60,000 a year of a 60 x 60 x 38 mm axial fan's housing, in V-0 plastic. Datum: centre of the inlet face, z with the air.

Both faces follow the 60 mm fan standard: holes on a 50 mm square, here for 5 mm thread-forming screws.

The impeller has five blades, 55 mm over the tips, and a 33.5 mm hub that ends at z = 25. It turns at up to 15,000 rpm, clockwise seen from the outlet. The motor hangs on a 10 mm bearing tube that ends at z = 37.1, with a circlip at z = 35.3 that needs 16.2 mm of room. Its winding ends at z = 22; its driver board, 29 mm across with a 14.5 mm hole in the middle, ends at z = 27.5. Four 1.2 mm leads must reach the outside without being threaded through.

Connectors hang 4.8 mm into one side of the square, from z = 8.5 to 29.5, over the corners too: they stand 19.4 to 29.1 mm to either side of the axis. On a fan at the end of the row, a bracket's tongue and its two M3 screws reach up to 3.8 mm into the next side at the corner, from z = 8.4 to 29.6. The motor's first whirl must stay above 320 Hz when warm. The swirl should be turned into pressure.

Glass-filled PBT, V0, is stiff when warm and moulds this shape in one shot, with four slides for the waist between the flanges.

The throat is 56 mm at its narrowest and widens toward the inlet for draft, which leaves 0.6 to 0.8 mm around the blades. Flanges are 3.7 mm thick at the rim. The screw bosses stop 7.7 mm from each face, so the connectors fit between them.

Seven curved vanes straighten the swirl and carry the motor seat. Seven and five share no factor, so blades never pass all vanes in step.

The tube is glued in a reamed boss from z = 22 to 35.3, 13 mm long. A 1.1 mm rib runs from the boss to each vane's root, behind the driver board. The first whirl is estimated at 550 Hz warm, still to be tested. An 18 mm recess gives access to the circlip.

The leads leave the seat by a notch and are laid into the flange through a 1.4 mm slit.

CAD program (CadQuery, mm):

```python
"""Fan frame. Origin: in the inlet face; the air leaves along +z."""

from math import radians, tan
import cadquery as cq

WALL, DRAFT, CORE_DRAFT = 1.5, 1, 0.6  # mouldings
FAN = 60
FAN_HOLES = 50
FAN_HOLE_D = 4.3
FAN_DEPTH, FAN_FLANGE, BARREL_D, THROAT_D, BELL_FLATS = 38, 4, 58.6, 56, 57
HUB_D, SEAT_FACE, VANES, VANE_X, VANE_SWEEP = 33.5, 37.5, 7, 12, 5
VANE_NOSE, VANE_TAIL, VANE_T, RIB_END, RIB_T = 26.5, 37, 2, 28.5, 1.1
SEAT_RIM = 26
BOSS_END = 22
TUBE_D = 10
RECESS_D = 18
RECESS_FLOOR = 35.3
LEAD_D, LEAD_X, LEAD_Z, LEAD_NOTCH, LEAD_SLIT = 1.2, 16.5, 31.8, (4.8, 10.2), 1.4  # AWG 24
FAN_BOSS_L, FAN_BOSS_R = 8, 4.8  # as long as the connectors and the bracket's tongue and screws leave room for
MOUTH_D = 62.4
NECK = FAN_DEPTH - FAN_FLANGE  # where a fan's throat is narrowest


def span(z, x0, x1, y0, y1):
    """A rectangle between limits, at height z."""
    return cq.Workplane("XY", origin=((x0 + x1) / 2, (y0 + y1) / 2, z)).rect(x1 - x0, y1 - y0)


def around(body, count):
    """Copies of a body, evenly turned about the fan's axis."""
    return [body.rotate((0, 0, 0), (0, 0, 1), 360 / count * i) for i in range(count)]


def halfway(start, end, tangent):
    """The middle of the arc that leaves start along the tangent and runs to end."""
    arc = cq.Edge.makeTangentArc(cq.Vector(*start), cq.Vector(*tangent), cq.Vector(*end))
    return arc.positionAt(0.5).toTuple()[:2]


def air_way():
    """The throat of a fan with its two bell mouths."""
    ease = (FAN_DEPTH - 2 * FAN_FLANGE) * tan(radians(CORE_DRAFT))
    way = (
        cq.Workplane("XZ")
        .polyline([(0, 0), (MOUTH_D / 2, 0), (THROAT_D / 2 + ease, FAN_FLANGE), (THROAT_D / 2, NECK),
                   (MOUTH_D / 2, FAN_DEPTH), (0, FAN_DEPTH)])
        .close()
        .revolve(360, (0, 0), (0, 1))
    )
    middle = BELL_FLATS / 2
    end = middle + FAN_DEPTH / 2 * tan(radians(DRAFT))
    flats = [(end, 0), (middle, FAN_DEPTH / 2), (end, FAN_DEPTH),
             (-end, FAN_DEPTH), (-middle, FAN_DEPTH / 2), (-end, 0)]
    for plane in ("XZ", "YZ"):
        way = way.intersect(cq.Workplane(plane).polyline(flats).close().extrude(FAN, both=True))
    return way


def waist(depth):
    """The room that begins so deep behind both faces of a fan, and widens toward all four sides."""
    low = depth - FAN * tan(radians(CORE_DRAFT))
    outline = [(0, depth), (FAN, low), (FAN, FAN_DEPTH - low),
               (0, FAN_DEPTH - depth), (-FAN, FAN_DEPTH - low), (-FAN, low)]
    room = cq.Workplane("XZ").polyline(outline).close().extrude(FAN, both=True)
    return room.union(cq.Workplane("YZ").polyline(outline).close().extrude(FAN, both=True))


def vanes(lee=False):
    """The fixed vanes, which leave the motor seat at a slant and turn the swirl straight; with lee, the room from their middles to the neck."""
    nose, heel, root = (VANE_X - VANE_SWEEP, VANE_NOSE + 0.8), (VANE_X - VANE_SWEEP + 0.6, VANE_NOSE), (VANE_X + VANE_T, NECK)
    if lee:
        start = (VANE_X + VANE_T / 2, NECK)
        outline = (
            cq.Workplane("XZ")
            .moveTo(*start)
            .threePointArc(halfway(start, nose, (-0.1, -1)), nose)
            .lineTo(nose[0] - 0.4, NECK)
            .close()
        )
    else:
        start = (VANE_X, NECK)
        outline = (
            cq.Workplane("XZ")
            .moveTo(*start)
            .threePointArc(halfway(start, nose, (-0.2, -1)), nose)
            .lineTo(*heel)
            .threePointArc(halfway(root, heel, (-0.1, -1)), root)
            .lineTo(VANE_X + VANE_T - 0.4, VANE_TAIL)
            .lineTo(VANE_X + 0.6, VANE_TAIL)
            .close()
        )
    return around(outline.extrude(-FAN / 2), VANES)


floor, ease = SEAT_FACE - WALL, (NECK - SEAT_RIM) * tan(radians(DRAFT))

frame = (
    cq.Workplane("XY", origin=(0, 0, FAN_FLANGE))
    .sketch()
    .rect(FAN, FAN)
    .vertices()
    .fillet(4)
    .finalize()
    .extrude(-FAN_FLANGE, taper=DRAFT)
    .faces("<Z")
    .edges()
    .chamfer(0.6)
    .cut(waist(FAN_FLANGE))
)

# behind each screw hole, tied to the barrel
near, far = FAN_HOLES / 2 - FAN_BOSS_R, FAN_HOLES / 2 + FAN_BOSS_R
boss = (
    cq.Workplane("XY", origin=(0, 0, FAN_FLANGE / 2))
    .polyline([(near - 0.3, near - 0.3), (far, near), (far, far), (near, far)])
    .close()
    .extrude(FAN_BOSS_L)
    .edges("|Z and (not <XY)")
    .fillet(FAN_BOSS_R - 0.2)
)
for body in around(boss, 4):
    frame = frame.union(body)
frame = (
    frame.cut(waist(FAN_BOSS_L))
    .cut(cq.Workplane("XY").rarray(FAN_HOLES, FAN_HOLES, 2, 2).circle(FAN_HOLE_D / 2).extrude(FAN_DEPTH))
    .union(cq.Workplane("XY").circle(BARREL_D / 2).extrude(FAN_DEPTH / 2))
    .mirror("XY", (0, 0, FAN_DEPTH / 2), union=True)
)

way = air_way()
for vane in vanes():
    way = way.cut(vane)
# behind each vane, seat and barrel are drafted the other way
inner, outer = HUB_D / 2 + 0.05, THROAT_D / 2 - 0.05
ring = (
    cq.Workplane("XZ")
    .polyline([(inner + ease, SEAT_RIM), (outer - ease, SEAT_RIM), (outer, NECK), (inner, NECK)])
    .close()
    .revolve(360, (0, 0), (0, 1))
)
for room in vanes(lee=True):
    way = way.cut(room.cut(ring))
frame = frame.cut(way)

for end in (SEAT_FACE, SEAT_RIM):
    frame = frame.union(
        cq.Workplane("XY", origin=(0, 0, NECK)).circle(HUB_D / 2).extrude(end - NECK, taper=DRAFT)
    )

# room for the motor's driver; a rib runs from the boss to each vane's root
room = cq.Workplane("XY", origin=(0, 0, SEAT_RIM)).circle(HUB_D / 2 - WALL).extrude(floor - SEAT_RIM, taper=DRAFT)
half = RIB_T / 2 + (floor - RIB_END) * tan(radians(CORE_DRAFT))
rib = span(floor, TUBE_D / 2, HUB_D / 2, -half, half).extrude(RIB_END - floor, taper=CORE_DRAFT)
for body in around(rib, VANES):
    room = room.cut(body)
frame = frame.cut(room)

for radius, z in ((TUBE_D / 2, BOSS_END), (RECESS_D / 2, RECESS_FLOOR - WALL)):  # boss for the bearing tube
    frame = frame.union(
        cq.Workplane("XY", origin=(0, 0, z)).circle(radius + WALL).extrude(floor - z, taper=-DRAFT)
    )

# the tube's circlip and the shaft's end lie open toward the outlet
frame = frame.cut(
    cq.Workplane("XY", origin=(0, 0, RECESS_FLOOR))
    .circle(RECESS_D / 2)
    .extrude(SEAT_FACE - RECESS_FLOOR, taper=-DRAFT)
)
frame = frame.cut(cq.Workplane("XY").circle(TUBE_D / 2).extrude(FAN_DEPTH))

# the leads leave the seat by a notch
frame = frame.cut(
    span(SEAT_RIM, VANE_X - 1, HUB_D / 2 + 0.5, *LEAD_NOTCH).extrude(LEAD_Z + LEAD_D - SEAT_RIM, taper=DRAFT)
)

# and the throat by a window
spread = THROAT_D / 6 * tan(radians(DRAFT))
frame = frame.cut(
    cq.Workplane("XZ", origin=(LEAD_X, THROAT_D / 2, LEAD_Z))
    .rect(3 * LEAD_D + 2 * spread, 2 * LEAD_D + 2 * spread)
    .extrude(THROAT_D / 6, taper=DRAFT)
)

# they are laid in through a slit, beside which the flange hooks over them
spread = (FAN_DEPTH - LEAD_Z) * tan(radians(DRAFT))
frame = frame.cut(
    span(FAN_DEPTH, LEAD_X + LEAD_D / 2 - spread, LEAD_X + LEAD_D / 2 + LEAD_SLIT + spread,
         THROAT_D / 3 - spread, FAN / 2 + 1 + spread)
    .extrude(LEAD_Z - FAN_DEPTH, taper=DRAFT)
)

result = frame
```
